Design the cover that keeps dust and water jets (IP55) off the encoder at the rear of a servo motor.
- Datum: the bracket's flat sealing face, z rearward. Its outline is a cross, 80 across the flats with arms 52 wide, plus a raised part 26 wide that reaches 45 above the axis.
- A turned platform on the bracket, 73.4 across, rises to z = 2.5.
- A flat gasket 2 thick lies on the sealing face and must be squeezed to 1.55.
- M3 threads in the bracket at (±35, ±21).
- Inside: encoder 48 across up to z = 33; wires within 34 of the axis up to z = 37, all on the grommet's side or straight below the axis.
- A rubber grommet leaves through the side at x = 40, y = 12, z = 6. Its neck is 8.4 wide with a round top, between flanges 2 apart. It comes ready fitted to its lead.
- Room to z = 70. Up to 115 °C.
- 10,000 a year.

A closed cup with a shaped outline, at 10,000 a year, is a job for die casting, here in A380. Walls are 2 thick at the rim and the end 2.5. Draft is 0.75 degrees outside and 1.5 inside, low because the cup is 45 deep.

The gasket must not depend on how hard the screws are driven. Four ribs inside the corners land on the bracket's platform at z = 2.5, while the rim stops at z = 1.55. Rim and ribs are turned in one setting, so the height between them, on which the 0.45 squeeze rests, comes from one cut. The same cut leaves a step of 73.7 that centres the cover on the platform.

The grommet's notch is open at the rim, so the grommet slides in with its lead attached. Its round end has a radius of 4.0 against the neck's 4.2, which squeezes the rubber.

Four notches 7 deep at the rear corners take the heads of the long M3 screws. The screws' holes open into the cup, inside the gasket, so each head needs a sealing washer under it (3.1 x 6 x 1, soft aluminium) to keep out the water. The raised part of the bracket's outline runs on over the cover and carries a round boss.

The part in build123d (millimetres):

```python
"""Encoder cover, drawn in the motor's frame: z runs rearward from the motor's mounting face, so the bracket's sealing face lies at z = 127."""

import functools
from math import cos, radians, sin, tan
from build123d import *

HALF = 40
LOBE = 26
LOBE_R = 2
RELIEF_R = 7.5
BRACKET_Z1 = 127
GASKET_GAP = 1.55
COVER_Z0, COVER_Z1 = BRACKET_Z1 + GASKET_GAP, 174
STOCK = 0.5  # on machined faces
DRAFT_OUT, DRAFT_IN = 1.5, 2.5
CAST_R, ROOT_R = 1, 0.6
CLEAR = {2: 2.4, 3: 3.4, 4: 4.5, 6: 6.6}
PLATFORM_D, PLATFORM_Z = 73.4, 129.5
OUTLET_W = 26
OUTLET_Y = 45
OUTLET_Z1 = 139
OUTLET_BOSS_W, OUTLET_BOSS_Y, OUTLET_BOSS_Z = 14, 48, 138
COVER_PARTING = COVER_Z0 - STOCK
COVER_DRAFT_OUT, COVER_DRAFT_IN = 0.75, 1.5
COVER_WALL, COVER_END_T = 2, 2.5
COVER_NOTCH, COVER_NOTCH_Z = (31.3, 17.2), 167
COVER_SCREW = (35, 21)
STOP_RIB_R, STOP_RIB_T, STOP_RIB_DRAFT = 34.2, 2.2, 1  # four ribs, turned with the rim, land on the bracket and set the gasket's squeeze
COVER_PILOT_D = PLATFORM_D + 0.3
GROMMET_R = 4.2
GROMMET_FLAT = 4.4
GROMMET_SQUEEZE = 0.2
GROMMET_DRAFT = 3
SIGNAL_EXIT = (HALF - 0.1, 12, COVER_Z0 + GROMMET_FLAT)


def polar(r, angle):
    return r * cos(radians(angle)), r * sin(radians(angle))


def corners(x, y):
    return [(x, y), (-x, y), (-x, -y), (x, -y)]


def rearward(z):
    return Plane.XY.offset(z)


def forward(z):
    return Plane((0, 0, z), x_dir=(-1, 0, 0), z_dir=(0, 0, -1))


def upward(y):
    """A level plane; a sketch on it is drawn in -x and z."""
    return Plane((0, y, 0), x_dir=(-1, 0, 0), z_dir=(0, 1, 0))


def lean(height, angle):
    return height * tan(radians(angle))


def profile(points, rounded=(), radius=CAST_R):
    """Half a section about the shaft, from (radius, z) points; those whose numbers are listed get the radius."""
    with BuildSketch(Plane.XZ) as sketch:
        with BuildLine():
            Polyline(*points, close=True)
        make_face()
        if rounded:
            fillet([sketch.vertices().sort_by_distance((*points[k], 0))[0] for k in rounded], radius)
    return sketch.sketch


def inside_corners(part):
    """The edges at which two faces meet in a sharp inside corner."""
    normals = {}
    for face in part.faces():
        for edge in face.edges():
            normals.setdefault(edge, []).append(face.normal_at(edge @ 0.5))
    sharp = {edge: pair[0] - pair[1] for edge, pair in normals.items() if len(pair) == 2 and pair[0].get_angle(pair[1]) > 20}
    return ShapeList(edge for edge, across in sharp.items() if part.is_inside(edge @ 0.5 + 0.03 * across.normalized()))


def body_section(plane, inset=0, relief=RELIEF_R):
    with BuildSketch(plane) as sketch:
        Rectangle(2 * (HALF - inset), 2 * (LOBE - inset))
        Rectangle(2 * (LOBE - inset), 2 * (HALF - inset))
        by_radius = sketch.vertices().sort_by_distance((0, 0, 0))
        fillet(by_radius[:4], relief)
        fillet([sketch.vertices().sort_by_distance(v)[0] for v in by_radius[4:]], LOBE_R)
    return sketch.sketch


def drafted_body(plane, height, angle, inset=0, relief=RELIEF_R):
    """The body's section, narrowing from the die's parting plane."""
    with BuildPart() as block:
        extrude(body_section(plane, inset, relief), height)
        draft(block.faces().filter_by(Plane.XY, reverse=True), plane, angle)
    return block.part


def outlet_section(plane, inset=0):
    with BuildSketch(plane) as sketch:
        with Locations((0, OUTLET_Y - inset)):
            RectangleRounded(OUTLET_W - 2 * inset, OUTLET_Y - LOBE, CAST_R, align=(Align.CENTER, Align.MAX))
    return sketch.sketch


FLANGE_OUT = 60  # a radius beyond the corners


def cover_notches(inset=0):
    """The notches for the screw heads, or with an inset the walls round them."""
    with BuildPart() as notches:
        with BuildSketch(forward(COVER_Z1)):
            with Locations(*corners(COVER_NOTCH[0] - inset + 10, COVER_NOTCH[1] - inset + 10)):
                RectangleRounded(20, 20, 2 + inset)
        extrude(amount=COVER_Z1 - COVER_NOTCH_Z + inset * COVER_END_T / COVER_WALL, taper=DRAFT_IN)
        fillet(notches.edges().group_by(Axis.Z)[0], CAST_R / 2)
    return notches.part


def arch(plane, radius, drop, angle=0):
    """A half circle about the plane's origin, with legs that run down by drop and spread at that angle."""
    with BuildSketch(plane) as sketch:
        with BuildLine():
            x, y = polar(radius, angle)
            foot = x + lean(y + drop, angle)
            ThreePointArc((x, y), (0, radius), (-x, y))
            Polyline((-x, y), (-foot, -drop), (foot, -drop), (x, y))
        make_face()
    return sketch.sketch


SIGNAL_PLANE = Plane(SIGNAL_EXIT, x_dir=(0, 1, 0), z_dir=(1, 0, 0))


def grommet_notch(plane, drop):
    with BuildPart() as notch:
        extrude(arch(plane, GROMMET_R - GROMMET_SQUEEZE, drop, GROMMET_DRAFT), COVER_WALL + 1, both=True)
    return notch.part


@functools.cache
def cover_block():
    with BuildPart() as block:
        add(drafted_body(rearward(COVER_PARTING), COVER_Z1 - COVER_PARTING, COVER_DRAFT_OUT))
        fillet(block.faces().sort_by(Axis.Z)[-1].edges(), CAST_R)
        add(outlet(0, DRAFT_OUT))
        fillet(inside_corners(block.part), ROOT_R)
        add(outlet_boss())
        add(cover_notches(), mode=Mode.SUBTRACT)
    return block.part


def outlet(inset, angle):
    """The cover's part of the raised outlet, or with an inset the room under it."""
    with BuildPart() as block:
        extrude(outlet_section(rearward(COVER_PARTING), inset), OUTLET_Z1 - inset - COVER_PARTING, taper=angle)
        fillet(block.faces().sort_by(Axis.Z)[-1].edges(), ROOT_R)
    return block.part


def outlet_boss():
    """The round boss on the raised outlet."""
    with BuildPart() as boss:
        extrude(arch(upward(OUTLET_Y - 1).shift_origin((0, OUTLET_Y - 1, OUTLET_BOSS_Z - OUTLET_BOSS_W / 2)), OUTLET_BOSS_W / 2, OUTLET_BOSS_W, DRAFT_OUT), OUTLET_BOSS_W)
        split(bisect_by=rearward(COVER_PARTING))
        split(bisect_by=Plane((0, OUTLET_BOSS_Y, COVER_PARTING), z_dir=(0, -1, -lean(1, DRAFT_OUT))))
        fillet(boss.faces().sort_by(Axis.Y)[-1].edges().filter_by_position(Axis.Z, COVER_Z0, COVER_Z1), 2 * CAST_R)
    return boss.part


@functools.cache
def cover_room():
    with BuildPart() as room:
        add(drafted_body(rearward(COVER_PARTING), COVER_Z1 - COVER_END_T - COVER_PARTING, COVER_DRAFT_IN, COVER_WALL))
        fillet(room.faces().sort_by(Axis.Z)[-1].edges(), 0.8)
        add(outlet(COVER_WALL, DRAFT_IN))
        add(cover_notches(COVER_WALL), mode=Mode.SUBTRACT)
        spread = 2 * lean(COVER_Z1 - COVER_PARTING, STOP_RIB_DRAFT)
        with BuildSketch(forward(COVER_Z1)), PolarLocations(STOP_RIB_R + 3, 4, start_angle=45):
            RectangleRounded(6 + spread, STOP_RIB_T + spread, CAST_R)
        extrude(amount=COVER_Z1 - COVER_PARTING, taper=STOP_RIB_DRAFT, mode=Mode.SUBTRACT)
    return room.part


def cover_notch():
    return grommet_notch(SIGNAL_PLANE, GROMMET_FLAT + STOCK)


@functools.cache
def cover_casting():
    with BuildPart() as casting:
        add(cover_block())
        add(cover_room(), mode=Mode.SUBTRACT)
        fillet(inside_corners(casting.part).filter_by_position(Axis.Z, OUTLET_Z1 + 1, COVER_Z1), ROOT_R)
        add(cover_notch(), mode=Mode.SUBTRACT)
    return casting.part


COVER_RIM = [(FLANGE_OUT, COVER_Z0), (COVER_PILOT_D / 2, COVER_Z0), (COVER_PILOT_D / 2, PLATFORM_Z), (STOP_RIB_R - 1, PLATFORM_Z)]

with BuildPart() as cover:
    add(cover_casting())
    revolve(profile([*COVER_RIM, (STOP_RIB_R - 1, BRACKET_Z1), (FLANGE_OUT, BRACKET_Z1)]), Axis.Z, mode=Mode.SUBTRACT)
    with Locations(rearward(COVER_NOTCH_Z)), Locations(*corners(*COVER_SCREW)):
        Hole(CLEAR[3] / 2, COVER_END_T + 1)

result = cover.part
```
